- Fills the gap between a cabinet panel's steel tab and the frame rail below it, so that one screw can pull the panel's corner down without bending the tab.
- Datum: the rail's top face, on the screw's axis. The tab's underside lies 19 mm above it.
- An M5 screw passes down through the tab into a nut in the rail's slot. The slot's mouth is 8.2 mm wide and runs under the axis.
- The tab is 40 mm wide and ends 10 mm beyond the axis.
- Load: the screw's clamping force, about 3 kN.
- It stays in place for years in a clean room and must not shed rust.
- 30 a year.

A plain sleeve does this job: 19 mm long to fill the gap, with a 5.5 mm bore for the M5 screw.

The outside diameter is the real choice. The sleeve stands over an open slot 8.2 mm wide, and an ordinary 10 mm sleeve would rest on less than 1 mm of metal at each side. At 20 mm it bears on 5.9 mm at each side and ends level with the tab. The two bearing areas come to about 155 mm², so 3 kN presses on the rail with 19 MPa, little for aluminium.

I turn it from 6061 bar, where facing, drilling and parting off take one clamping and leave the ends square to the bore. Left bare, it can't rust.

The model, in build123d:

```python
"""Panel spacer."""

from build123d import *

CLEAR = {2.5: 2.9, 3: 3.4, 4: 4.5, 5: 5.5, 6: 6.6, 8: 9}
POST = 80
SEAM_Z = 905
WAIST_Z = 806
WAIST_TOP = WAIST_Z + POST
CUT = Mode.SUBTRACT
CENTRE = ((0, 0),)


def across(axis, span):
    """The sketch plane of a feature that spans along axis; its coordinates are the other two, in x, y, z order."""
    return Plane.XZ.offset(-max(span)) if axis == "Y" else (Plane.YZ if axis == "X" else Plane.XY).offset(min(span))


def boss(d, span, at=CENTRE, axis="Z", mode=Mode.ADD):
    with BuildSketch(across(axis, span)) as outline:
        with Locations(*at):
            Circle(d / 2)
    extrude(outline.sketch, abs(span[1] - span[0]), mode=mode)


def holes(d, span, at=CENTRE, axis="Z"):
    boss(d, span, at, axis, CUT)


outside = 20
inside = CLEAR[5]
span = (0, SEAM_Z - WAIST_TOP)

with BuildPart() as part:
    boss(outside, span)
    holes(inside, span)

result = part.part
```
